Background: the cross-piece of a moving light's yoke joins two uprights to the turning shaft and houses a motor. Datum: the shaft's axis and the beam's underside.
- Below: a 42 mm shaft flange with a 15 mm bore and four M4 threads on a 34 mm circle, at 45 degrees to the beam.
- At each end: an upright whose inner face is 62 mm from the axis. Its two ears reach in to 45 mm, stand 57.7 apart outside, and run from 4 to 43 high. They have M3 threads 51 mm out, at heights 12 and 35.
- Inside, at one end: a 42.3 mm square motor, 34 long, centred 25 high, which moves 1.5 mm up and down.
- Two outer covers leave 69 mm of width. Each needs two M3 threads, 18 mm either side of the axis, 24 high.
- Leads run along one wall and down the shaft.
- Worst load: 170 N up or down at a bearing 67.5 mm out, with 10 N m of twist along the beam.
- Annual need: 3,000.

A folded U gives a floor for the shaft, two walls for the ears and an open top for the motor and leads. I cut it by laser from 2 mm galvanised steel and fold it, which needs no paint under the covers.

It is 62 mm wide, so its 58 mm inside takes the ears with 0.15 mm each side. The walls are 43 high, level with the ears' tops. The length of 118 stops 3 mm short of each upright, leaving room for the ears' bends.

The load gives 170 x 67.5 = 11.5 N m. Even through the centre hole the U's section modulus is about 1,780 mm³, so the stress is near 6 MPa. The twist counts for more: the open section is about 140 mm long round its middle line, so the shear is 3 x 10,000 / (140 x 2²) = 54 MPa. At 1.5 mm it would be 95.

The centre hole is 15.6, just larger than the shaft's bore. Clinched nuts in the walls give the covers a proper thread in thin sheet. Two pairs of small holes take cable ties.

The part in OpenSCAD (millimetres):

```openscad
// Yoke beam: y along it, z up the shaft's axis. Its underside is at z = 3, so heights here are 3 more than the brief's.

$fn = 96;
eps = 0.01;

// Corners of a dx by dy rectangle about x, y; two points if one side is 0.
function grid(dx, dy, x = 0, y = 0) = [
    for (i = dx == 0 ? [0] : [-1, 1], j = dy == 0 ? [0] : [-1, 1])
        [x + i * dx / 2, y + j * dy / 2]
];

function polar(radius, angles) = [for (a = angles) radius * [cos(a), sin(a)]];

M3_CLEAR = 3.4;
M4_CLEAR = 4.5;
THICK = 2;
CLINCH = 4.2;
TIE_HOLES = grid(0, 7);
BRIDGE_Z = 40;
SHAFT_TOP = 26;
SHAFT_BORE = 15;
YOKE_SCREWS = polar(17, [45, 135, 225, 315]);
YOKE_Z = 63;
ARM_Y = 62;
BEAM_W = 62;
BEAM_H = 43;
BEAM_Z = BRIDGE_Z + SHAFT_TOP - YOKE_Z;
CORNER_SCREWS = grid(102, 23, 0, 26.5);
BEAM_COVER_SCREWS = grid(36, 0, 0, 27);
BEAM_TIES = [for (y = [-30, 6]) [BEAM_W / 2, y, 17]];

// Cutters for holes, to each side of the plane z = 0.
module holes(points, d, depth) {
    for (p = points)
        translate([p[0], p[1], 0])
            cylinder(d = d, h = 2 * depth, center = true);
}

// Rectangle that stands on y = 0, its two lower corners rounded.
module round_bottom(width, height, r) {
    step = 360 / $fn;
    polygon(concat(
        [for (p = polar(r, [180:step:270])) p + [r - width / 2, r]],
        [for (p = polar(r, [270:step:360])) p + [width / 2 - r, r]],
        [[width / 2, height], [-width / 2, height]]
    ));
}

// Folded U along Y that stands on z = 0; inside radius t, upper corners of the walls rounded by r.
module channel(width, height, length, t, r) {
    difference() {
        intersection() {
            rotate([90, 0, 0])
                linear_extrude(height = length + 2 * eps, center = true)
                    round_bottom(width, height + eps, 2 * t);
            // side view
            rotate([90, 0, 90])
                linear_extrude(height = width + 2 * eps, center = true)
                    translate([0, height])
                        rotate(180)
                            round_bottom(length, height + eps, r);
        }
        // inside
        translate([0, 0, t])
            rotate([90, 0, 0])
                linear_extrude(height = length + 2, center = true)
                    round_bottom(width - 2 * t, height, t);
    }
}

module beam() {
    difference() {
        translate([0, 0, BEAM_Z])
            channel(BEAM_W, BEAM_H, 2 * (ARM_Y - 3), THICK, 2);
        holes([[0, 0]], SHAFT_BORE + 0.6, BEAM_H);
        holes(YOKE_SCREWS, M4_CLEAR, BEAM_H);
        rotate([90, 0, 90]) {
            holes(CORNER_SCREWS, M3_CLEAR, BEAM_W);
            holes(BEAM_COVER_SCREWS, CLINCH, BEAM_W);
        }
        for (tie = BEAM_TIES)
            translate(tie)
                rotate([90, 0, 90])
                    holes(TIE_HOLES, M3_CLEAR, THICK + eps);
    }
}

beam();
```
